- Upper flange of a drone's arm, and half of an instrument seat at the hub.
- Datum: hub centre, x outward. Used either face up.
- Two walls below, 4 mm thick, centred at y ±18.5. Tabs at x (length): 110 (12), 150 (44), 209 (18), 288, 330, 415, 458, 500 (16 each), 613 (8).
- Motor at x 580: 61 mm flat foot, four M4 on a 30 mm circle at 45°. Its 21 × 9 mm plug passes at x 553.
- Neighbouring strips meet it at ±30°. The seat straddles the +30° line and ends 240 mm along it.
- Deck above, with a 190 mm central opening. Tie pairs: (230, ±9); also 9 mm inside the +30° line at radii 106 and 228.
- Seat straps, up to 19 mm wide, at (112.5, −1) and (226.5, 64), turned −60°.
- Mast screws, 2.9 mm, on a 34 mm circle round (132.5, −27.4), first at 5°; cable plugs at (99, −38).
- Motor lifts 80 N; lower flange 104 mm below.
- 80 a year, outdoors.

Lift puts this flange in compression: at x 200 it carries 80 N × 0.38 m / 0.104 m = 292 N. I cut it by laser from 4 mm birch plywood, which takes the slots and larger holes in one pass. The mast's pilot holes are drilled.

The strip is 55 mm wide, so it overhangs the walls and gives ties an edge to pull on. Between the 4.2 mm tab slots runs a row of ten vents, 10 mm wide. Near x 200, where the load is high, the section past a vent keeps 55 − 10 − 8.4 = 36.6 mm, so the stress is 2 MPa.

At the motor the strip widens to a 64 mm disc, so the 61 mm foot does not overhang its sides. A 13 × 23 mm slot passes the plug.

On one side a wing runs out to the seam and forms half the seat, with a triangular window to save weight. On the other side a 94 mm radius flare leads the strip into the hub without a sharp corner. As the piece is flat and has no marked face, turning it over gives the opposite hand.

CAD program (CadQuery, mm):

```python
"""Winged top strip."""

import math
import cadquery as cq

PLY = 4
PLAY = 0.2  # tab in slot
ARMS = 6
SECTOR = 360 // ARMS
MOTOR_AT = 580
STRIP_W = 55
ARM_OUT = 41
ARM_IN = ARM_OUT - 2 * PLY  # between the sides
SIDE_Y = (ARM_IN + PLY) / 2
ARM_END = 623
FLARE_R = 94
SEAT_R = 32
FORK_W, FORK_L = 14, 15
VENT_AT, VENT_PITCH, VENTS, VENT_L, VENT_W = 173, 38, 10, 21, 10
TOP_TABS = [(110, 12), (150, 44), (209, 18), (288, 16), (330, 16), (415, 16), (458, 16), (500, 16), (613, 8)]  # middle, length
WINDOW_R = 3
LEAD_SLOT_AT, LEAD_SLOT = 553, (13, 23)  # passes the motor's leads with their plug
OPENING_D = 190
DECK_Y = 240
DECK_SLOT = (20, 4)
SEAT_SLOTS = [(57, 97, 0), (58, 228, 0)]
WING_RIB, WING_EDGE, WING_WINDOW_R = 25, 26, 8
WING_WINDOW_Y = 31
CABLE_HOLE_AT, CABLE_HOLE_ANGLE, CABLE_HOLE_D = 106, 21, 12  # passes the signal leads' plugs
TIE_HOLE = 5
TIE_PITCH = 18
WING_TIE_AT, SEAM_TIES = 230, (106, 228)
MOTOR_PCD = 30
MAST_AT = (-90, 101)
MAST_ANGLE = 25
MAST_FEET = 17


def polar(radius, angle):
    return cq.Vector(radius * math.cos(math.radians(angle)), radius * math.sin(math.radians(angle)))


def turned(x, y, angle):
    return polar(x, angle) + polar(y, angle + 90)


def rounded_rect(length, width):
    return cq.Sketch().rect(length, width).vertices().fillet(WINDOW_R)


def sector():
    """One arm's share of the hub, less half a seam on each side."""
    corners = [(0, 0), polar(2 * ARM_END, -SECTOR / 2), polar(2 * ARM_END, SECTOR / 2)]
    return cq.Workplane().polyline(corners).close().extrude(PLY).translate((PLAY, 0, 0))


def deck_slots(places):
    """For straps, in all four quarters."""
    slots = cq.Workplane()
    for x, y, angle in places:
        slots = slots.pushPoints([(x, y)]).slot2D(*DECK_SLOT, angle).extrude(PLY)
    return slots.mirror("YZ", union=True).mirror("XZ", union=True)


MAST_SCREWS = [cq.Vector(*MAST_AT) + polar(MAST_FEET, MAST_ANGLE + 90 * k) for k in range(4)]
MAST_PILOT_D = 2.1
MAST_PILOTS = [turned(spot.x, -spot.y, 2 * SECTOR) for spot in MAST_SCREWS]  # the same in the third arm's top strip, which lies face down

flare = cq.Vector((STRIP_W / 2 + FLARE_R) / math.tan(math.radians(SECTOR / 2)), -(STRIP_W / 2 + FLARE_R))
sin, cos = math.sin(math.radians(SECTOR / 2)), math.cos(math.radians(SECTOR / 2))


def meet(along, y):
    """Where a line square to the seam crosses one along the arm."""
    return ((along - y * sin) / cos, y)


apex = ((WING_RIB + WING_WINDOW_Y * cos) / sin, WING_WINDOW_Y)
wing_window = (
    cq.Workplane()
    .polyline([apex, meet(DECK_Y - WING_EDGE, WING_WINDOW_Y), turned(DECK_Y - WING_EDGE, -WING_RIB, SECTOR / 2)])
    .close()
    .extrude(PLY)
    .edges("|Z")
    .fillet(WING_WINDOW_R)
)

strip = (
    cq.Workplane()
    # flare
    .lineTo(flare.x, 0)
    .lineTo(flare.x, -STRIP_W / 2)
    .threePointArc(flare + polar(FLARE_R, 120), flare + polar(FLARE_R, 180 - SECTOR / 2))
    .close()
    .extrude(PLY)
    # arm and motor seat
    .pushPoints([(ARM_END / 2, 0)])
    .placeSketch(rounded_rect(ARM_END, STRIP_W))
    .extrude(PLY)
    .pushPoints([(MOTOR_AT, 0)])
    .circle(SEAT_R)
    .extrude(PLY)
    # wing
    .polyline([(0, 0), meet(DECK_Y, STRIP_W / 2), polar(DECK_Y, SECTOR / 2)])
    .close()
    .extrude(PLY)
    .cut(wing_window)
    .intersect(sector())
    # hub opening and fork
    .pushPoints([(0, 0)])
    .circle(OPENING_D / 2)
    .cutBlind(PLY)
    .pushPoints([(ARM_END, 0)])
    .placeSketch(rounded_rect(2 * FORK_L, FORK_W))
    .cutBlind(PLY)
)

strip = (
    strip.pushPoints([(VENT_AT + k * VENT_PITCH, 0) for k in range(VENTS)])
    .placeSketch(rounded_rect(VENT_L, VENT_W))
    .cutBlind(PLY)
)
for x, length in TOP_TABS:
    strip = strip.pushPoints([(x, SIDE_Y), (x, -SIDE_Y)]).rect(length + PLAY, PLY + PLAY).cutBlind(PLY)

ties = [(WING_TIE_AT, side * TIE_PITCH / 2) for side in (1, -1)]
seam_ties = [turned(r, -TIE_PITCH / 2, SECTOR / 2) for r in SEAM_TIES]
strip = (
    strip.pushPoints(ties + seam_ties)
    .circle(TIE_HOLE / 2)
    .cutBlind(PLY)
    .pushPoints([polar(CABLE_HOLE_AT, -CABLE_HOLE_ANGLE)])
    .circle(CABLE_HOLE_D / 2)
    .cutBlind(PLY)
    .pushPoints(MAST_PILOTS)
    .circle(MAST_PILOT_D / 2)
    .cutBlind(PLY)
    .cut(deck_slots(SEAT_SLOTS).rotate((0, 0, 0), (0, 0, 1), -SECTOR))  # a seat's straps pass both layers
)

# motor holes
strip = (
    strip.pushPoints([(MOTOR_AT, 0)])
    .circle(6)  # air under the shaft's end
    .cutBlind(PLY)
    .pushPoints([cq.Vector(MOTOR_AT, 0) + polar(MOTOR_PCD / 2, 45 + 90 * k) for k in range(4)])
    .circle(4.5 / 2)  # M4 clearance
    .cutBlind(PLY)
    .pushPoints([(LEAD_SLOT_AT, 0)])
    .placeSketch(rounded_rect(*LEAD_SLOT))
    .cutBlind(PLY)
)

result = strip
```
